This block joins a crank pin to an upright tube in the leg frame of a walking robot. The pin is horizontal, 1.9 mm in diameter, and stands out from a crank's face; the tube is 1.5 mm outside, and its axis lies 2.1 mm ahead of the pin's and 1.3 mm out from the crank's face. The tube must be held rigidly, while the pin turns in the block 12.4 times a second, greased. A rod of another moving frame sweeps past, with its near side 2.87 mm from the crank's face. If the motor stalls, the pin pushes with 4.2 N. The workshop needs twenty a year.

The passing rod sets the width. With 0.1 mm of running gap at the crank, a 2.4 mm block ends 2.5 mm out and clears the rod by nearly 0.4 mm. The tube then stands in the middle of that width, with 0.42 mm of brass on each side.

Two crossed holes do the work: 2.0 mm for the pin, with 0.1 mm of play, and 1.55 mm for the tube, with room for solder. At 2.1 mm between axes, 0.32 mm of metal remains between them. The block is 2.7 mm high, which gives the tube that length of joint and leaves 0.35 mm round the pin. When the pin pulls fore and aft with 4.2 N, the thin walls above and below it share the load and carry only about 2.5 MPa. A push up or down bends the wall instead. Even if one side took it all, then 0.45 mm from the pin's axis, where the wall is 0.46 mm thick, the moment would be 1.9 N mm and the stress about 22 MPa; brass softened by the torch yields at about 120 MPa.

Brass is a good bearing for a steel pin and takes silver solder. The block is milled on the end of a bar, with the pin's end rounded, then slit off; the tube's hole is drilled in a jig.

The model, in build123d:

```python
"""Middle knuckle. The origin is on the tube's axis, level with the pin's; +x points away from the crank, whose face is at x = -1.3, and the pin's axis is at y = 2.1."""

from build123d import *

FRONT, MIDDLE, REAR = range(3)
SOLDER_GAP = 0.05
RUN_GAP = 0.1  # pins in drilled holes
CRANK_PIN_D = 1.9
KNUCKLE_W = (3.2, 2.4, 3.2)  # the middle posts stand inboard of the other tripod's side rod
KNUCKLE_H, KNUCKLE_EDGE = 2.7, 1.2  # height, and from the tube's axis to the front and outer faces
POST_LEAD = 2.1  # a post stands this far ahead of its crank pin
TUBE_D = 1.5
width = KNUCKLE_W[MIDDLE]

with BuildPart() as block:
    with BuildSketch(Plane.YZ.offset(KNUCKLE_EDGE)):
        with Locations((POST_LEAD, 0)):
            Circle(KNUCKLE_H / 2)
            Rectangle(POST_LEAD + KNUCKLE_EDGE, KNUCKLE_H, align=(Align.MAX, Align.CENTER))
            Circle((CRANK_PIN_D + RUN_GAP) / 2, mode=Mode.SUBTRACT)
    extrude(amount=-width)
    Cylinder((TUBE_D + SOLDER_GAP) / 2, KNUCKLE_H, mode=Mode.SUBTRACT)

result = block.part
```
